Where a pump's hose leaves the casing, the gap round it must be closed to keep a glycerine bath in.

- The casing's neck ends in a plain spigot, 68 mm outside and 18 mm long, with a 74 mm shoulder behind it.
- The hose comes out on the same axis, 54 mm outside. A clamp on the hose begins 40 mm beyond the spigot's end.
- The hose is tugged as the pump turns and shifts a little.
- Pressure: the bath's own head, and up to 0.1 bar if the hose bursts.
- It comes off at each hose change, with hand tools.
- Two per pump, 600 a year.

The seal must give with the hose and fit two diameters, so it is a stepped rubber sleeve. NBR stands the glycerine. I make the bores 68 and 54 mm, the sizes they slide over, and let clamps do the squeezing.

One end covers the spigot's whole 18 mm, with a 4 mm wall and room for a 14 mm worm clip. The other runs 31 mm along the hose with a 3.5 mm wall. It takes a 22 mm bolt clamp and stays 9 mm short of the next one. A 4 mm thick step joins them and stops against the spigot's end, so the sleeve can't be pushed on too far.

Near-even walls cure evenly in a compression mould. The mould parts at the end faces, which keeps flash off the sealing bores.

CAD program (FreeCAD, mm):

```python
"""Port bush. A stepped sleeve over spigot and hose, with the spigot's end on Z = 0."""

import FreeCAD as App
import Part
from FreeCAD import Vector

HOSE_D = 54
SPIGOT_D = 68
SPIGOT_START = 183
SPIGOT_END = 201
BUSH_D, BUSH_STEP, BUSH_NOSE_D, BUSH_END = 76, 205, 61, 232


def rim(d, z):
    """A test for the round edge of diameter d at height z."""
    return lambda e: (
        isinstance(e.Curve, Part.Circle)
        and abs(e.Curve.Radius - d / 2) < 1e-3
        and abs(e.Curve.Center.z - z) < 1e-3
    )


start, step, end = SPIGOT_START - SPIGOT_END, BUSH_STEP - SPIGOT_END, BUSH_END - SPIGOT_END

body = Part.makeCylinder(BUSH_D / 2, step - start, Vector(0, 0, start))
nose = Part.makeCylinder(BUSH_NOSE_D / 2, end - step, Vector(0, 0, step))
spigot = Part.makeCylinder(SPIGOT_D / 2, -start, Vector(0, 0, start))
hose = Part.makeCylinder(HOSE_D / 2, end - start, Vector(0, 0, start))

result = body.fuse(nose).cut(spigot).cut(hose).removeSplitter()

for d, z, radius in (
    (BUSH_D, step, 2),
    (BUSH_NOSE_D, step, 1),
    (BUSH_NOSE_D, end, 1),
    (HOSE_D, 0, 1),
):
    result = result.makeFillet(radius, list(filter(rim(d, z), result.Edges)))

Part.show(result)
```
